- Two of these halves form one fixed blade disc near the outlet of a turbomolecular vacuum pump. The disc turns gas from one rotor row down into the next, where compression matters more than speed.
- The rotor is one piece, so each half slides in from the side.
- Heights start at the top of the spacer ring below.
- Spacer rings: 109 mm bore. They grip the disc between 0 and 0.6 mm; the upper ring's skirt has a 112.1 mm bore.
- Rotor: hub 61 mm across at the disc. The row below ends at −1 mm, the row above starts at 5 mm. Keep 0.8 to 1.3 mm axial clearance.
- Row below: 26 blades at 20°, upper edges leading, 107.5 mm across. It turns clockwise seen from above at 51,000 rpm.
- Venting at full speed: allow 10 mbar across the disc, to be tested.
- High vacuum; no paint or zinc plating.
- 6,000 halves a year; only small press tools.

At 6,000 a year a small press tool pays. It slits 0.6 mm 5052-H32 sheet and sets all 14 blades in one stroke; this alloy takes the 0.6 mm inside bend.

- **Blades:** 20°, leaning against the rotor's. Each bends up along one edge from a 1.2 mm spoke, so it need not twist on two webs. The tips reach 3.96 mm, leaving 1.04 mm to the row above.
- **Count:** 28 per disc against 26 in the row below, so at most two pairs line up there at once.
- **Rim:** 111.8 mm across and unbroken outside the slits. Gaps there would let gas back past the blade tips.
- **Inner edge:** 63 mm across, 1 mm clear of the hub.
- **Split:** each half starts with a spoke and ends with an open window, which the other half's spoke closes.

At 10 mbar each blade's share of the disc, 211 mm², carries 0.21 N. Bending at the spoke's outer end is 0.21 × 9 / 0.072 = 26 MPa, far below yield, even ignoring the blade's stiffness.

The part in CadQuery (millimetres):

```python
"""Outlet stator half."""

from math import cos, pi, radians, tan
import cadquery as cq

SLIP = 0.06
LOOSE = 0.2
HUB_STEP = 9
OUTLET = (20, 26, 28, 70)
SHEET, SLIT, SPOKE, BEND_R, BEND_K = 0.6, 0.6, 1.2, 0.6, 0.38
STATOR_FIELD, HUB_GAP = 106, 1
NEST_D = 112
STATOR_D = NEST_D - LOOSE


def louvre(stage, slit=0):
    """Corners of a stator blade in the flat, or with its slit, of its window."""
    _, _, count, root = stage
    pitch = 2 * pi / count
    inner, outer = root / 2 - slit, STATOR_FIELD / 2 * cos(pitch) + slit
    return [(inner, SPOKE), (outer, SPOKE), *[(r, r * tan(pitch) - SLIT + slit) for r in (outer, inner)]]


def bend_allowance(angle):
    return radians(angle) * (BEND_R + BEND_K * SHEET)


def stator_blade(stage):
    # Slopes against the rotor's blades. It is bent up from a narrow spoke instead of twisted on two webs
    angle, flat = stage[0], louvre(stage)
    inner, outer = flat[0][0], flat[1][0]
    fold = SHEET + BEND_R
    bend = (
        cq.Workplane("XZ", origin=(0, SPOKE, 0))
        .moveTo(inner, 0)
        .rect(outer - inner, SHEET, centered=False)
        .revolve(angle, (0, fold), (1, fold))
    )
    leaf = (
        cq.Workplane("XY", origin=(0, SPOKE, 0))
        .polyline([(r, max(0, y - SPOKE - bend_allowance(angle))) for r, y in flat])
        .close()
        .extrude(SHEET)
        .rotate((0, SPOKE, fold), (1, SPOKE, fold), angle)
    )
    return bend.union(leaf)


def stator_plate(root):
    half = cq.Workplane("XY", origin=(0, SLIP, 0)).box(
        2 * STATOR_D, STATOR_D, SHEET, centered=(True, False, False)
    )
    return (
        cq.Workplane("XY")
        .circle(STATOR_D / 2)  # pinched all round: gaps in the rim would let gas back past the blade tips
        .circle((root - HUB_STEP) / 2 + HUB_GAP)
        .extrude(SHEET)
        .intersect(half)
    )


stage = OUTLET

stator, blade, count = stator_plate(stage[3]), stator_blade(stage), stage[2] // 2
window = cq.Workplane("XY").polyline(louvre(stage, SLIT)).close().extrude(SHEET)
turns = [180 / count * i for i in range(count)]

for turn in turns:
    stator = stator.cut(window.rotate((0, 0, 0), (0, 0, 1), turn))
for turn in turns:
    stator = stator.union(blade.rotate((0, 0, 0), (0, 0, 1), turn))

result = stator
```
